Each rotor pod has a slot at its tip for an optional propeller guard. Most owners never fit one, so we need something that fills the slot. Datum: rotor axis, x outward along the arm, z = 0 on the lower shell's rim.

The slot spans 61.6° either side of x. Its top is at z = 5.35 with 2 mm corners, in a pod wall of 24 mm outer radius and 1.4 mm thickness. Inside, two spigots 4.3 mm across rise from z = 0 to 2.6 at (10.3, ±9). The motor carrier seats on their tops, and its feet around them come down to z = 1.5. The carrier's screws must not clamp through your part.

It sees grass, knocks and fingers, and no working load. An owner should be able to get a fingertip to it when the carrier is loose. Quantity: 200,000 a year.

The carrier's feet already stop 1.5 mm above the rim, so a 1.3 mm web under them is held without any fastener of its own. Two eyes with 4.54 mm holes drop over the spigots, with about 0.1 mm of play all round. The screw load is meant to go through the spigots alone, so a soft material is acceptable. Eyes 1.5 mm thick would miss this: they would fill the gap under the feet with no clearance, and an eye moulded 0.1 mm too thick would hold the carrier off its spigot and be clamped by the screw. So both eyes are 1.3 mm thick, which leaves 0.2 mm under the feet and still keeps them on the spigots. Outward of the feet the web is 1.5 mm. I choose PP, moulded, because it takes knocks without cracking.

The outer wall rises to 5.2 mm, which leaves 0.15 mm under the slot's top. It spans 61° each side, about 0.25 mm short of the slot's ends at the pod's surface. Its top corners carry the same 2 mm round.

The foot of the wall stands at 25 mm radius, 1 mm proud of the pod. A small lip over the middle 22° reaches 26.2 mm for a fingertip, and also takes the gate. The underside is flat, so one mould half is a plain face.

The part in build123d (millimetres):

```python
"""Guard blank."""

import functools
import math
from build123d import *

SHAFT_PITCH = 260
ARM = SHAFT_PITCH / math.sqrt(2)
SIDES = (1, -1)
HULL = [
    (39.5, 39.5, 0, 32, 0.70, 0.72, 26, 0.90, 0.74),
    (46, 34, 19, 30.2, 0.70, 0.72, 26, 0.89, 0.75),
    (54, 29.3, 37, 27.2, 0.71, 0.73, 25.5, 0.88, 0.77),
    (64, 25.5, 54, 24.6, 0.73, 0.75, 24.5, 0.88, 0.80),
    (76, 22.3, 70, 22.4, 0.76, 0.77, 23, 0.89, 0.83),
    (90, 19.3, 86, 20.4, 0.78, 0.79, 20.8, 0.89, 0.84),
    (104, 16.7, 102, 18.5, 0.79, 0.80, 18.5, 0.86, 0.82),
    (118, 14.6, 117, 16.8, 0.80, 0.80, 16.4, 0.82, 0.80),
    (131, 13.2, 131, 15.3, 0.80, 0.80, 14.8, 0.80, 0.79),
    (142, 12.7, 142, 14.8, 0.80, 0.80, 13.8, 0.79, 0.78),
    (152, 13.4, 152, 17.3, 0.82, 0.82, 12.9, 0.78, 0.78),
    (161, 15.5, 161, 22, 0.83, 0.88, 12.1, 0.78, 0.78),
    (169, 19, 169, 25.3, 0.82, 0.95, 11.5, 0.78, 0.78),
    (176.5, 22.7, 176.5, 26.4, 0.81, 0.99, 11.1, 0.78, 0.78),
    (ARM, 24, ARM, 26.5, 0.81, 1.0, 11, 0.78, 0.78),
]
POD_R = HULL[-1][1]
TIP_SCREW = (10.3, 9)  # from the rotor's axis
TIP_SPIGOT = 4.3
BLANK_ANGLE, BLANK_HIGH, BLANK_R, BLANK_WEB, BLANK_ROUND = 61, 5.2, 25, 1.5, 2
BLANK_EYE = 1.3  # thinner than the 1.5 mm gap under the carrier's feet, so that no screw clamps the eyes


def tan(degrees):
    return math.tan(math.radians(degrees))


def blank_sector(z0, z1, play):
    angle = BLANK_ANGLE + play
    corners = [(ARM, 0), (ARM + 40 / tan(angle), -40), (ARM + 50, -40), (ARM + 50, 40), (ARM + 40 / tan(angle), 40)]
    sector = Solid.extrude(Face(Wire.make_polygon([(x, y, z0) for x, y in corners])), (0, 0, z1 - z0))
    return sector.fillet(BLANK_ROUND, sector.faces().sort_by(Axis.Z)[-1].edges().sort_by(Axis.X)[:2])


@functools.cache
def make_guard_blank():
    """Fills the guard's slot at the tip of a pod; its two eyes lie over the lower shell's spigots."""
    inner = POD_R - 0.8
    with BuildPart() as blank:
        with BuildSketch(Plane.XZ.rotated((0, 0, -BLANK_ANGLE - 2))):
            Polygon((17.5, 0), (BLANK_R, 0), (BLANK_R - 0.5, BLANK_HIGH - 0.6), (BLANK_R - 1.1, BLANK_HIGH), (inner - 0.4, BLANK_HIGH), (inner - 0.5, BLANK_WEB), (17.5, BLANK_WEB), align=None)
        revolve(revolution_arc=2 * BLANK_ANGLE + 4)
        add(blank_sector(-1, BLANK_HIGH + 0.02, 0).translate((-ARM, 0, 0)), mode=Mode.INTERSECT)
        with BuildSketch(Plane.XZ.rotated((0, 0, -11))):
            Polygon((BLANK_R - 1, 0), (BLANK_R + 1.2, 0), (BLANK_R + 1.1, 1.2), (BLANK_R - 1, 1.4), align=None)
        revolve(revolution_arc=22)
        with BuildSketch():
            for s in SIDES:
                x, y = TIP_SCREW[0], s * TIP_SCREW[1]
                SlotCenterPoint((1.18 * x, 1.18 * y), (x, y), TIP_SPIGOT + 2.8)
                with Locations((x, y)):
                    Circle(TIP_SPIGOT / 2 + 0.12, mode=Mode.SUBTRACT)
        extrude(amount=BLANK_EYE)
    return blank.part


result = make_guard_blank()
```
